- Forms the bottom and both ends of a sweeper's litter tub. Two separate side walls close it.
- Datum: middle of the tub's underside.
- The tub stands on a tray, between two upright keys that are 559 mm apart and 10 mm high, and between tray walls 256 mm apart.
- Side walls: their outer faces are 122 mm each side of the middle, and they are joined airtight to this part.
- A soft seal, 19 mm wide, presses on the tub's rim at 304 mm height. At the ends its middle is 285 mm from the datum.
- Handles: one at each end, two M6 threads 120 mm apart, 245 mm up.
- The tub must hold 35 litres and 30 kg of grit and metal litter, under 3.1 kPa of suction.
- It is lifted out by hand and poured out over either end.
- 200 a year.

People carry this tub, so weight counts: 2 mm of 5052 aluminium, which folds and welds well and doesn't rust where grit scratches it.

One strip, 248 mm wide, is folded into bottom, ends and rims. No seam then crosses the bottom, where the 30 kg lies. It is 556 mm long, which leaves 1.5 mm to each key. Inside, 552 × 240 × 302 mm gives 40 litres with 2 mm side walls.

At the top each end turns outward and reaches 290 mm from the middle, under the seal. Turned inward, the rim would hold litter back when the tub is poured out.

The strip stands 2 mm beyond the side walls on each side, a ledge for the seam weld. Four 6.6 mm holes take the handle screws. Laser cutting and four plain folds need no special tool.

Hands carry and tip the tub, and square corners or sharp cut edges would cut them. So the rim's four free corners are rounded to 5 mm, and every cut edge is broken by 0.3 mm while the strip is still flat. The rounding starts 285 mm from the middle, so the inner half of the seal keeps the rim's full width. The ledge keeps 1.7 mm of flat for the weld.

The model, in CadQuery:

```python
"""Bin. Bottom and ends of an open tub, which is poured out over either end. The middle of its underside lies at (0, -31, 445)."""

import cadquery as cq

SIDES = (-1, 1)  # the two signs about a middle
CLEAR = {3: 3.4, 4: 4.5, 5: 5.5, 6: 6.6, 8: 9}
BIN_HALF = 278
BIN_MIDDLE = -31
BIN_W = 248
BIN_Z = (445, 749)
BIN_T = 2
BIN_RIM = 14
BIN_CORNER_R = 5  # at the rim's free corners
EDGE_BREAK = 0.3  # on the cut edges, which hands meet
HANDLE_Z = 690
HANDLE_SPAN = 120


def both_sides(half):
    return half + [(-x, y) for x, y in reversed(half)]


lip = BIN_Z[1] - BIN_T
rim = BIN_HALF + BIN_RIM - BIN_T
outside = both_sides([(-rim, lip), (-BIN_HALF, lip), (-BIN_HALF, BIN_Z[0])])
inside = both_sides([(-rim, BIN_Z[1]), (BIN_T - BIN_HALF, BIN_Z[1]), (BIN_T - BIN_HALF, BIN_Z[0] + BIN_T)])

# The folded sheet; the inner radius of its bends is one thickness
tub = (
    cq.Workplane("XZ", origin=(0, BIN_MIDDLE, 0))
    .polyline(outside + inside[::-1])
    .close()
    .extrude(BIN_W / 2, both=True)
    .edges("|Y and (not (>X or <X or >Z or <Z))")
    .fillet(BIN_T)
    .edges("|Y and (>Z or <Z) and (not (>X or <X))")
    .fillet(2 * BIN_T)
    .edges("|Z and (>X or <X)")
    .fillet(BIN_CORNER_R)
)

handle_holes = (
    cq.Workplane("YZ", origin=(0, BIN_MIDDLE, HANDLE_Z))
    .pushPoints([(side * HANDLE_SPAN / 2, 0) for side in SIDES])
    .circle(CLEAR[6] / 2)
    .extrude(BIN_HALF + BIN_T, both=True)
)
tub = tub.cut(handle_holes)

# Edges as long as the sheet is thick or wide are smooth: seams within the cut, and the limits of the bends
tub = (
    tub.edges()
    .filter(lambda edge: min(abs(edge.Length() - smooth) for smooth in (BIN_T, BIN_W)) > 1e-6)
    .chamfer(EDGE_BREAK)
)

result = tub
```
